- Mixes 200 to 600 ml of watery solution in a beaker at about 400 rpm.
- It sits on the end of a 7 mm plastic shaft that hangs from above. A 2 x 10 mm spring pin, pressed across the shaft 14 mm above its end, must drive it.
- The shaft's end is 18.7 mm above the beaker's floor.
- From the shaft's axis, the glass is 24.7 mm away, or 23.9 with the beaker shifted. The nearest probe, 3 mm thick, is centred 30.8 mm away.
- When the stirrer is lifted out, it enters a round deck opening whose edge comes within 20.5 mm of the axis.
- Motor peak torque: 0.024 N·m.
- Salts, and acids and bases up to 0.1 mol/l. It must come off for cleaning.
- 50 a year.

The deck opening, not the glass, limits the diameter. At 38 mm the blades pass its edge with 1.5 mm to spare, and clear a shifted beaker by 4.9 mm.

Two blades pitched at 35° push liquid along the shaft as well as round, which lifts salt off the floor. Pitched blades, a blind bore and a cross hole would need a mould with slides; at 50 a year, printing in PA12 powder makes it all in one piece.

The blades are rounded ellipses, 13 mm wide and 1.6 mm thick, set low on the hub. The hub is 11 mm across and 25 mm high, tall enough to reach the pin. Its 3 mm floor closes the shaft's end.

The bore is 7.2 mm, so the hub slides on. The pin should grip only in the shaft, so the cross hole is 2.5 mm: a 2 mm spring pin is up to about 2.3 mm thick until it is squeezed, and its ends spring back inside the hub. A 2.2 mm hole, with the bore's play, could be 0.1 mm too tight for them. The 10 mm pin reaches 1.4 mm into each hub wall. At peak torque each wall takes 0.024 / 0.0086 = 2.8 N from it, about 1 MPa.

The model, in CadQuery:

```python
"""Impeller. Two pitched blades; z = 0 is the floor of the bore."""

import cadquery as cq

SHAFT_D = 7
SHAFT_PLAY = 0.2
CROSS_PIN = 2
CROSS_PIN_Z = 14
PIN_PLAY = 0.5  # the spring pin's free ends are up to about 2.3 thick
IMPELLER_D, IMPELLER_HUB, IMPELLER_H, IMPELLER_FLOOR, BLADE_W, BLADE_T, BLADE_PITCH = 38, 11, 25, 3, 13, 1.6, 35


def rod(d, z0, z1):
    return cq.Workplane("XY", origin=(0, 0, z0)).circle(d / 2).extrude(z1 - z0)


def cross_hole(d, z, x0, x1):
    return cq.Workplane("YZ", origin=(x0, 0, z)).circle(d / 2).extrude(x1 - x0)


hub = rod(IMPELLER_HUB, -IMPELLER_FLOOR, IMPELLER_H - IMPELLER_FLOOR).edges("%CIRCLE").fillet(0.8)

blade = (
    cq.Workplane("XY")
    .center(IMPELLER_D / 4 + 1, 0)
    .ellipse(IMPELLER_D / 4 - 1, BLADE_W / 2)
    .extrude(BLADE_T / 2, both=True)
    .rotate((0, 0, 0), (1, 0, 0), BLADE_PITCH)
    .translate((0, 0, 2))
)

part = hub
for turn in (0, 180):
    part = part.union(blade.rotate((0, 0, 0), (0, 0, 1), turn))

result = (
    part
    .cut(rod(SHAFT_D + SHAFT_PLAY, 0, IMPELLER_H))
    .cut(cross_hole(CROSS_PIN + PIN_PLAY, CROSS_PIN_Z, -IMPELLER_HUB, IMPELLER_HUB))
)
```
